Closes the back of a small motor and holds its rear bearing. Heights are from the tube's end face, outwards positive.

- Tube: 63 mm outside, bored to 58.4 mm for 3.5 mm, then 56 mm.
- 608 bearing, 22 × 7 mm, from −3.6 to +3.4 mm. It slides in its seat; a 0.5 mm shim, 22 mm outside and 16 mm bore, goes behind it, with 0.1 mm of float.
- The shaft ends at +3.9 mm.
- Up to 204 N of thrust, outwards.
- Two M4 bolts arrive from inside at radius 24.5 mm, 0° and 180°, unseen by the assembler. Their tips end at +7.25 mm.
- A 1.5 mm spring pin, 6 mm long, at radius 28.9 mm and 60°, enters a 3 mm deep notch in the tube.
- Up to 15 mm of room outside.
- No side cores in the tool. 50,000 a year.

The working faces all look inwards, so a die casting in A380 draws straight, without side cores. The spigot, shoulder and bearing seat are then turned in one chucking, which keeps the bearing in line with the tube.

The spigot is 58.34 mm across and 2.5 mm long. The seat is 22.01 mm, with its shoulder at +4.0 mm: bearing, float and shim exactly. A boss 29 mm across rises 2 mm outside, which leaves 2.2 mm of metal beyond the shaft's end.

The floor is only 2.5 mm thick. Six ribs carry the 204 N from the bearing's hub out to the rim.

The bolts are tapped into lugs that reach inwards to −2 mm, for about 6.7 mm of thread. Since the assembler works blind, each hole has a 5.6 mm countersink to catch the bolt's tip. The tips stand 1.75 mm out of the rim, just below the boss. The pin is pressed into its own small boss.

The model, in CadQuery:

```python
"""Rear cap."""

from math import cos, radians, sin, tan
import cadquery as cq

TUBE_D, TUBE_LENGTH = 63, 85
REGISTER_D = 58.4
SPIGOT_D, SPIGOT_BORE, SPIGOT_LENGTH = REGISTER_D - 0.06, 54.8, 2.5
FLANGE_X = 33.5
FLANGE_THICK = 5.6
TUBE_X = FLANGE_X + FLANGE_THICK
CAP_X = TUBE_X + TUBE_LENGTH
CAP_RIM, CAP_BOSS_D, CAP_BOSS_HEIGHT = 5.5, 29, 2
CAP_WALL, CAP_HUB_D, CAP_LUG_D, CAP_RIB = 2.5, 27, 8.4, 2
TIE_RADIUS = 24.5
TIE_LEAD_IN_D = 5.6  # countersinks in the cap catch the screws' tips
PIN_D, PIN_LENGTH, PIN_BOSS_D, PIN_ANGLE = 1.5, 6, 6, 60
PIN_WELL_D, PIN_WELL = 3, 0.2  # round each pin the spigot is cored away to so far under the shoulder, and the drill starts on that floor
REAR_PIN_R = 28.9
DRAFT, CORE_DRAFT, RIB_DRAFT = 1, 2, 3
STOCK = 0.4
RIB_ROOT = 0.6
REAR_BEARING = dict(bore=8, outside=22, width=7, ring_d=12.5)  # 608
REAR_BEARING_X = 120.5
H7 = 0.01
REAR_SEAT_D = REAR_BEARING["outside"] + H7
END_FLOAT = 0.1
END_SHIM = 0.5
LEAD_IN = 0.6


def polar(radius, angle):
    return radius * cos(radians(angle)), radius * sin(radians(angle))


def lean(height, angle=DRAFT):
    return height * tan(radians(angle))


def turned(points):
    """A solid of revolution about z, from its half section (radius, z)."""
    return cq.Workplane("XZ").polyline(points).close().revolve(360, (0, 0, 0), (0, 1, 0))


def pin_hole(point):
    """The hole of a clocking pin, down from z = 0, with the drill's point."""
    return turned([(0, 0), (PIN_D / 2, 0), (PIN_D / 2, -PIN_LENGTH), (0, -PIN_LENGTH - lean(PIN_D / 2, 90 - point / 2))])


def pin_well():
    """The cored well round a clocking pin, through a spigot that stands on z = 0."""
    r, top = PIN_WELL_D / 2, SPIGOT_LENGTH + STOCK
    return turned([(0, -PIN_WELL), (r, -PIN_WELL), (r + lean(top + PIN_WELL, 6), top), (0, top)])


CAP_FLOOR, CAP_LUG_Z = CAP_RIM - CAP_WALL, 0.5 - SPIGOT_LENGTH
CAP_HUB_Z = REAR_BEARING_X - CAP_X
CAP_SHOULDER = CAP_HUB_Z + REAR_BEARING["width"] + END_FLOAT + END_SHIM
CAP_WELL_D, CAP_WELL = 18, CAP_RIM + CAP_BOSS_HEIGHT - 2.2


def cap_pin_well():
    return pin_well().rotate((0, 0, 0), (1, 0, 0), 180).translate((*polar(REAR_PIN_R, PIN_ANGLE), 0))


def cap_casting():
    """The whole casting, with stock on the faces to be turned. z = 0 is the end of the tube, and +z points outwards."""
    big, boss, spigot, bore, hub, seat = (d / 2 for d in (TUBE_D, CAP_BOSS_D, SPIGOT_D, SPIGOT_BORE, CAP_HUB_D, REAR_BEARING["outside"]))
    top, low = CAP_RIM + CAP_BOSS_HEIGHT, -SPIGOT_LENGTH - STOCK
    points = [(0, top), (boss - lean(CAP_BOSS_HEIGHT, 5), top), (boss, CAP_RIM), (big - lean(CAP_RIM + STOCK, CORE_DRAFT), CAP_RIM), (big, -STOCK), (spigot + STOCK + 0.1, -STOCK), (spigot + STOCK, low),
              (bore, low), (bore - lean(CAP_FLOOR - low, 4), CAP_FLOOR), (hub + lean(CAP_FLOOR - CAP_HUB_Z, RIB_DRAFT), CAP_FLOOR), (hub, CAP_HUB_Z - STOCK),
              (seat - 0.25, CAP_HUB_Z - STOCK), (seat - 0.8, CAP_SHOULDER - STOCK), (CAP_WELL_D / 2, CAP_SHOULDER - STOCK), (CAP_WELL_D / 2 - 0.1, CAP_WELL), (0, CAP_WELL)]
    section = (
        cq.Sketch()
        .polygon(points + points[:1])
        .vertices(cq.selectors.BoxSelector((hub, CAP_RIM - 0.01, -1), (big, top + 1, 1)))
        .fillet(0.4)
        .reset()
    )
    casting = cq.Workplane("XZ").placeSketch(section).revolve(360, (0, 0, 0), (0, 1, 0))

    root = CAP_FLOOR + 0.5
    r = CAP_LUG_D / 2
    lug = turned([(0, CAP_LUG_Z), (r - lean(root - CAP_LUG_Z, RIB_DRAFT), CAP_LUG_Z), (r, root), (0, root)]).translate((TIE_RADIUS, 0, 0))
    for angle in (0, 180):
        casting = casting.union(lug.rotate((0, 0, 0), (0, 0, 1), angle))

    length, width, draft = bore - hub + 2, CAP_RIB + 0.4, lean(root, RIB_DRAFT)
    rib = (
        cq.Workplane("XY", origin=((hub + bore) / 2, 0, root))
        .rect(length, width)
        .workplane(offset=-root)
        .rect(length - 2 * draft, width - 2 * draft)
        .loft(ruled=True)
    )
    for angle in range(0, 360, 60):
        casting = casting.union(rib.rotate((0, 0, 0), (0, 0, 1), angle))

    casting = (
        casting.faces("|Z")
        .filter(lambda f: abs(f.Center().z - CAP_FLOOR) < 0.1)
        .edges()
        .fillet(RIB_ROOT)
    )

    pin_boss = (
        cq.Workplane("XY", origin=(0, 0, low))
        .moveTo(*polar(REAR_PIN_R, PIN_ANGLE))
        .circle(PIN_BOSS_D / 2)
        .extrude(root - low, taper=-RIB_DRAFT)
        .intersect(cq.Workplane("XY").cylinder(4 * CAP_RIM, spigot - 0.5))
    )
    return casting.union(pin_boss).cut(cap_pin_well())


spigot, seat, out, lug = SPIGOT_D / 2, REAR_SEAT_D / 2, TUBE_D / 2 + 1, CAP_LUG_Z
# spigot, shoulder and the seat of the 608 bearing are turned in one chucking
cap = cap_casting().cut(
    turned([(0, CAP_SHOULDER), (seat, CAP_SHOULDER), (seat, CAP_HUB_Z + LEAD_IN), (seat + LEAD_IN, CAP_HUB_Z), (CAP_HUB_D / 2 + 2, CAP_HUB_Z), (CAP_HUB_D / 2 + 2, -SPIGOT_LENGTH),
            (spigot - 0.3, -SPIGOT_LENGTH), (spigot, 0.3 - SPIGOT_LENGTH), (spigot, 0), (out, 0), (out, CAP_HUB_Z - 1), (0, CAP_HUB_Z - 1)])
)
tie_hole = turned([(0, lug), (TIE_LEAD_IN_D / 2, lug), (4 / 2, lug + (TIE_LEAD_IN_D - 4) / 2), (4 / 2, 2 * CAP_RIM), (0, 2 * CAP_RIM)])
for x in (TIE_RADIUS, -TIE_RADIUS):
    cap = cap.cut(tie_hole.translate((x, 0, 0)))
cap = cap.cut(pin_hole(118).rotate((0, 0, 0), (1, 0, 0), 180).translate((*polar(REAR_PIN_R, PIN_ANGLE), -SPIGOT_LENGTH)))

result = cap
```
